In the front plate of a small tower is an opening shaped like a doorway: 54.5 mm wide, with a half-round top, its foot 74 mm below the arch's centre. A 6 mm post passes through it, runs up one side, over a half circle of 23 mm radius about that centre, and down the other side. This part fills the middle, flush with the 1.5 mm front plate, so that only a slot for the post stays open, too narrow for a finger (12 mm). It can be held only by two M3 spacers at the rear, 6 mm each side of the centre line and 70 mm below the arch's centre. A moving slide passes 3 mm behind it; a fingertip may push with 10 N. We build 150 a year.

The post should have the same gap inside and outside its path. The opening's edge lies 27.25 mm from the centre line and the path 23 mm, so the inner edge goes to 18.75 mm. That leaves a slot of 8.5 mm: 1.25 mm each side of the post, and too narrow for a finger.

The part is a flat plate with a half-round top, lasered from 1.5 mm DC01 and powder coated to match the front. Its foot ends 0.2 mm above the opening's, so it drops in without filing.

It stands up from its two screws like a cantilever, 89 mm high. A push of 10 N at the top gives about 77 MPa across the screw holes, and bends it back 1.1 mm. Of the 3 mm to the slide behind, 1.9 mm stay for the give of the spacers. Two 3.4 mm holes meet the spacers.

The part in FreeCAD (millimetres):

```python
"""Tongue, drawn where it stands in the machine: x to the right, y to the rear, z up. The arch's centre is at x = -198, z = 296, and the front face at y = 25.5."""

import FreeCAD as App
import Part
from FreeCAD import Vector

CLEAR = {2.5: 2.9, 3: 3.4, 4: 4.5, 5: 5.5, 6: 6.6}
T = 1.5
GAP = 0.2  # between the part's foot and the opening's
VIAL_CIRCLE = 175
FACE_Y = 25.5
ARCH_R, ARCH_Z, SLOT_W, SLOT_FOOT = 23, 296, 8.5, 222
ARCH_X = -VIAL_CIRCLE - ARCH_R
TONGUE_SCREWS = [(ARCH_X - 6, 226), (ARCH_X + 6, 226)]


def arch(x, foot, centre, r):
    """An upright band with a half-round top."""
    left, right = Vector(x - r, FACE_Y, centre), Vector(x + r, FACE_Y, centre)
    band = Part.makePolygon([left, Vector(x - r, FACE_Y, foot), Vector(x + r, FACE_Y, foot), right])
    top = Part.Arc(right, Vector(x, FACE_Y, centre + r), left).toShape()
    return Part.Face(Part.Wire(band.Edges + [top]))


def drill(shape, places, d, depth):
    for x, z in places:
        shape = shape.cut(Part.makeCylinder(d / 2, depth + 2, Vector(x, FACE_Y - 1, z), Vector(0, 1, 0)))
    return shape


tongue = arch(ARCH_X, SLOT_FOOT + GAP, ARCH_Z, ARCH_R - SLOT_W / 2).extrude(Vector(0, T, 0))
tongue = drill(tongue, TONGUE_SCREWS, CLEAR[3], T)

result = tongue
Part.show(result)
```
